Needed: 3,000 a year of the base that carries the electronics on the back of a servomotor. Zero is its joint with the motor; rearward is positive.

- Motor: 60 mm square with 3.2 mm corners, like ring and cover; a pilot 31.97 mm across and 2 mm high, a dowel of 2 mm at (-12.4, 27.7), four M3 x 8 screws at (±20, ±8). An O-ring at radius 27 mm seals on this face.
- Leads come through at 20.6 mm above and below the axis, in soft grommets of 14.2 x 6.2 mm that must be squeezed.
- First circuit board: 48 mm square, front face at 6.2 mm so that its angle chip stands 1.1 mm from the shaft's magnet. Posts with M2.5 studs hold it at (±17, ±17), 4.4 mm of stud below the board.
- A plastic light ring seals against a face at 6 mm. Its outer edge swings from 7.2 mm at the corners to 8.8 mm at mid-side. Its inner part, 56.8 mm square, is located here; 5 mm holes clear the cover's screws.
- The cover sits at 8.95 mm at the corners, on four M3 screws on a 53 mm square whose tips reach 1 mm. No screw force may reach the ring, and the cover must fit only one way: round its screw at (26.5, 26.5) it has a pocket 5 mm across and 2 mm deep.

I make it a shallow die-cast tray in A380, with a 2.5 mm floor, and machine only the joint face, the bore, the lands and the holes.

Four bosses finished at 6.2 mm set the chip's distance from the magnet, and ribs tie them to the corners. The lead slots narrow toward the joint, so a grommet pushed in from behind is squeezed.

The cover's force goes through four stops, 4.7 mm across, that pass the plastic ring and end at 8.95 mm. Their bore is 3.2 mm, and the thread starts only below them, in the rim, where a screw has about 6 mm of engagement. At 0.5 N m a screw pulls some 830 N, or up to 125 MPa on a stop's face, which A380 bears. One stop is 2 mm taller and enters the cover, which so fits one way only.

The outer edge follows the ring's wave 0.15 mm away, so that it doesn't press on the ring.

The model, in build123d:

```python
"""Drive frame."""

import functools
import math
from build123d import *

SIDE = 60  # of the square outline
REAR_CORNER_R = 3.2  # motor, frame, band and cover
STOCK = 0.5  # left for machining on the joint face and in the bore
LEAD_IN = 0.4
DOWEL_AT = (-12.4, 27.7)  # clocks the frame on the motor
DOWEL_SLIP_D = 2.1
DOWEL_SLIP_DEPTH = 3.5
M3_CLEAR = 3.4
RIB_T = 2.4
FRAME_PILOT_D = 32
FRAME_SCREWS = [(x, y) for x in (-20, 20) for y in (-8, 8)]
LEAD_SLOT = (14, 6)  # below for the phases, above for the thermistor
LEAD_SLOT_AT = 20.6
FRAME_FLOOR = 2.5
BAND_FRONT = (7.2, 8.8)  # edge at the corners, and in the middle of each side
BAND_REAR = (8.8, 11.2)
BAND_WAVE = (12, 20)  # the edges swing over between these distances from the middle
BAND_PLAY = 0.15  # to frame and cover: it floats between its O-rings, and no screw loads it
FRAME_EDGE = tuple(z - BAND_PLAY for z in BAND_FRONT)
COVER_EDGE = tuple(z + BAND_PLAY for z in BAND_REAR)
STOP_D = 4.7  # four bosses of the frame reach through the band, and the cover is screwed down on them
STOP_BORE = 3.2
KEY_STOP_H = 2  # the first is this much taller and enters the cover, which so seats one way only
TONGUE = (6, 12.4)  # lands of frame and cover; the band's inner ring lies between them and locates both
TONGUE_HALF = 28.4
ROOM_HALF = 25.6  # room for the boards
ROOM_STRAIGHT = 14  # half the straight part of each side of room and tongue
TONGUE_PLAY = 0.1
COVER_SCREW_PITCH = 53
POSTS = [(x, y) for x in (-17, 17) for y in (-17, 17)]
POST_BOSS = (6, 6.2)  # on the frame: diameter, height
ON = (Align.CENTER, Align.CENTER, Align.MIN)
UNDER = (Align.CENTER, Align.CENTER, Align.MAX)


def level(z):
    return Plane.XY.offset(z)


def slope(degrees):
    return math.tan(math.radians(degrees))


def turned(point, degrees):
    return tuple(Vector(point).rotate(Axis.Z, degrees))[:2]


def around(point, count):
    """The point, repeated evenly about the axis."""
    return [turned(point, 360 / count * k) for k in range(count)]


COVER_SCREWS = around((COVER_SCREW_PITCH / 2, COVER_SCREW_PITCH / 2), 4)


def outline(points, plane=Plane.XZ):
    """A closed outline through (u, v) or (u, v, corner radius). On XZ it is a half section, to be revolved."""
    with BuildSketch(plane) as sketch:
        with BuildLine():
            Polyline([p[:2] for p in points], close=True)
        make_face()
        for u, v, radius in (p for p in points if len(p) == 3):
            fillet(sketch.vertices().sort_by_distance((u, v, 0))[0], radius)
    return sketch.sketch


def square(side, radius, z):
    with BuildSketch(level(z)) as sketch:
        RectangleRounded(side, side, radius)
    return sketch.sketch


def room_square(half, z):
    """An outline parallel to the room for the boards."""
    return square(2 * half, half - ROOM_STRAIGHT, z)


def wave(plane, heights, between, to):
    """All from an edge that swings between two heights (at the corners, in the middle) to the level `to`, seen from the side."""
    (corner, middle), (inner, outer) = heights, between
    with BuildSketch(plane) as sketch:
        with BuildLine():
            for s in (-1, 1):
                halfway = (s * (inner + outer) / 2, (corner + middle) / 2)
                TangentArc((s * inner, middle), halfway, tangent=(s, 0))
                TangentArc((s * outer, corner), halfway, tangent=(-s, 0))
                Polyline((s * outer, corner), (s * SIDE, corner), (s * SIDE, to))
            Line((-inner, middle), (inner, middle))
            Line((-SIDE, to), (SIDE, to))
        make_face()
    return sketch.sketch


def waved_block(heights, between, to):
    """The same edge on all four sides of the body."""
    with BuildPart() as block:
        for plane in (Plane.XZ, Plane.YZ):
            extrude(wave(plane, heights, between, to), amount=SIDE, both=True)
    return block.part


def drilled(d, depth):
    """Half section of a hole from z = 0 down, with the drill's point."""
    return outline([(0, 0), (d / 2, 0), (d / 2, -depth), (0, -depth - d / 2 * slope(20))])


def blind_hole(d, depth, wider=None):
    """A drilled hole from z = 0 down; wider: diameter and depth to which it is tapped or reamed."""
    with BuildPart() as hole:
        revolve(drilled(d, depth))
        if wider:
            Cylinder(wider[0] / 2, wider[1], align=UNDER)
    return hole.part


def from_front(z, *points):
    """Places for holes that go in toward the rear."""
    return [Location((x, y, z), (180, 0, 0)) for x, y in points]


def from_rear(z, *points):
    return [Location((x, y, z)) for x, y in points]


def core_pins(places, d, z0, z1, draft=2):
    """Tapered pins, d across at their root z0: the stops, as cast."""
    with BuildPart() as pins:
        with Locations((from_front if z1 < z0 else from_rear)(z0, *places)):
            Cone(d / 2, d / 2 - abs(z1 - z0) * slope(draft), abs(z1 - z0), align=ON)
    return pins.part


def lead_slots(z0, z1):
    """Cores of the two slots that the motor's leads pass, narrowing from z0 to z1."""
    with BuildPart() as cores:
        with BuildSketch(level(z0)):
            with GridLocations(0, 2 * LEAD_SLOT_AT, 1, 2):
                RectangleRounded(*LEAD_SLOT, 2)
        extrude(amount=z1 - z0, taper=3)
    return cores.part


LIP_HALF = TONGUE_HALF + TONGUE_PLAY
LAND_STOCK = 0.3
STOP_TOPS = [COVER_EDGE[0] + KEY_STOP_H] + 3 * [COVER_EDGE[0]]


@functools.cache
def frame_casting():
    with BuildPart() as casting:
        extrude(square(SIDE, REAR_CORNER_R, -STOCK), amount=BAND_FRONT[1] + STOCK + 1, taper=1)
        add(waved_block(FRAME_EDGE, BAND_WAVE, -9), mode=Mode.INTERSECT)
        add([core_pins([place], STOP_D, FRAME_EDGE[0], top + LAND_STOCK, 1.5) for place, top in zip(COVER_SCREWS, STOP_TOPS)])
        extrude(room_square(LIP_HALF - 0.1, BAND_FRONT[1] + 1), amount=TONGUE[0] + LAND_STOCK - BAND_FRONT[1] - 1, taper=3, mode=Mode.SUBTRACT)
        with BuildPart(mode=Mode.SUBTRACT) as room:
            extrude(room_square(ROOM_HALF + 0.1, TONGUE[0] + 1), amount=FRAME_FLOOR - TONGUE[0] - 1, taper=3)
            fillet(room.faces().sort_by(Axis.Z)[0].edges(), 0.8)
        with BuildSketch(level(FRAME_FLOOR - 0.5)):
            with Locations(POSTS):
                Circle(POST_BOSS[0] / 2 + 0.25)
        extrude(amount=POST_BOSS[1] + LAND_STOCK - FRAME_FLOOR + 0.5, taper=3)
        with BuildSketch(level(FRAME_FLOOR - 0.5)):  # ribs from the bosses to the corners
            with PolarLocations(math.hypot(*POSTS[0]) + 4.5, 4, 45):
                Rectangle(7, RIB_T + 0.3)
        extrude(amount=3, taper=3)
        with Locations((0, 0, -STOCK)):
            Cone(FRAME_PILOT_D / 2 - STOCK - 0.1, FRAME_PILOT_D / 2 - STOCK + 0.1, FRAME_FLOOR + STOCK, align=ON, mode=Mode.SUBTRACT)
        add(lead_slots(FRAME_FLOOR, -STOCK), mode=Mode.SUBTRACT)
    return casting.part


@functools.cache
def make_drive_frame():
    with BuildPart() as frame:
        add(frame_casting())
        split(bisect_by=Plane.XY)
        with BuildSketch(level(TONGUE[0])):  # land for the light band
            add(room_square(LIP_HALF, 0))
            add(room_square(LIP_HALF - 4, 0), mode=Mode.SUBTRACT)
        extrude(amount=9, mode=Mode.SUBTRACT)
        extrude(room_square(ROOM_HALF, POST_BOSS[1]), amount=9, mode=Mode.SUBTRACT)
        revolve(outline([(0, 0), (FRAME_PILOT_D / 2 + LEAD_IN, 0), (FRAME_PILOT_D / 2, LEAD_IN), (FRAME_PILOT_D / 2, FRAME_FLOOR), (0, FRAME_FLOOR)]), mode=Mode.SUBTRACT)
        with Locations(FRAME_SCREWS):
            Hole(M3_CLEAR / 2)
        for place, top in zip(COVER_SCREWS, STOP_TOPS):
            with Locations(from_rear(top, place)):
                Cylinder(STOP_D, 1, align=ON, mode=Mode.SUBTRACT)
                Hole(3 / 2)
                add(blind_hole(STOP_BORE, top - FRAME_EDGE[0]), mode=Mode.SUBTRACT)
        with Locations(POSTS):
            Hole(2.5 / 2)
        with Locations(from_front(0, DOWEL_AT)):
            add(blind_hole(DOWEL_SLIP_D, DOWEL_SLIP_DEPTH), mode=Mode.SUBTRACT)
    return frame.part


result = make_drive_frame()
```
